Two members tie the front of a pallet carrier's welded frame together, 2,000 a year. Measure from the centre plane and the top of the base plate. The side rails' inner faces are at 226 mm left and right, and the rails are 105 mm high there.

Outside each rail, in line with one member, a caster's support pushes inward between 79 and 105 mm up. The caster bears up to 5.3 kN. It swivels about an axis 73 mm outside the rail, and its wheels trail this axis by 20 mm. On the left, at 108 to 128 mm, a motor mount sits over both members at 57 mm height and brings in an 11 kN pull along the vehicle. The mount also stands on the base plate, and a lid welded between the members closes the bay from mount to rail to a box, which takes this pull. A crank and rod sweep down to 86 mm height, out to 178 mm. One member also takes a bracket on two M6 screws, 75 mm either side of centre and 21 mm up. Both members should be the same piece.

The member has to be tall where the casters push and low where the motor mount sits. A flat plate does both: 8 mm S355, laser-cut, with the two M6 holes tapped, then welded in.

The ends rise to 105 mm, the full height of the rail, so the caster's thrust meets steel directly behind the rail. From there the top edge slopes down to 57 mm, under the mount and clear of the sweeping crank.

The caster's moment is greatest with its wheels swung outward: 5.3 kN x (73 + 20) mm = 493 Nm. The low middle has 8 x 57² / 6 = 4,330 mm³, which gives 114 MPa even without help from the base plate. The M6 holes lie near mid-height, where they cost little.

The lower corners are cut by 8 mm to clear the seams between rails and base plate. Both members carry the screw holes, so there is one piece to cut and none to mix up.

The model, in build123d:

```python
"""Cross member. Its ends rise to back the casters' supports.

x runs from the centre plane, and y is the height over the ground: the top of the base plate is at y = 31."""

from build123d import *

FRAME_T, BASE_Z = 6, 25
FLOOR_Z = BASE_Z + FRAME_T
RAIL_X = 226
RAIL_FRONT_Z = 136
CROSS_T = 8
CROSS_H = 57
END_FOOT_SCREWS = [(-75, 52), (75, 52)]


def outline(*corners, mode=Mode.ADD):
    """Draws a polygon in the open sketch; a corner (x, y, r) is rounded."""
    with BuildSketch(mode=Mode.PRIVATE) as shape:
        points = [c[:2] for c in corners]
        area = sum(a[0] * b[1] - a[1] * b[0] for a, b in zip(points, points[1:] + points[:1]))
        Polygon(*(points if area > 0 else points[::-1]), align=None)
        for x, y, r in (c for c in corners if len(c) == 3 and c[2]):
            fillet(shape.vertices().sort_by_distance((x, y, 0))[0], r)
    add(shape.sketch, mode=mode)


def circles(points, d, mode=Mode.SUBTRACT):
    with Locations(*points):
        Circle(d / 2, mode=mode)


def cross_bar(*top):
    with BuildPart() as member:
        with BuildSketch():
            snipe = 8  # clears the rails' seams
            half = [(RAIL_X - snipe, FLOOR_Z), (RAIL_X, FLOOR_Z + snipe), *top]
            outline(*half, *[(-p[0], *p[1:]) for p in half[::-1]])
            circles(END_FOOT_SCREWS, 6)
        extrude(amount=CROSS_T)
    return member.part


result = cross_bar((RAIL_X, RAIL_FRONT_Z), (RAIL_X - 12, RAIL_FRONT_Z), (RAIL_X - 70, FLOOR_Z + CROSS_H, 30))
```
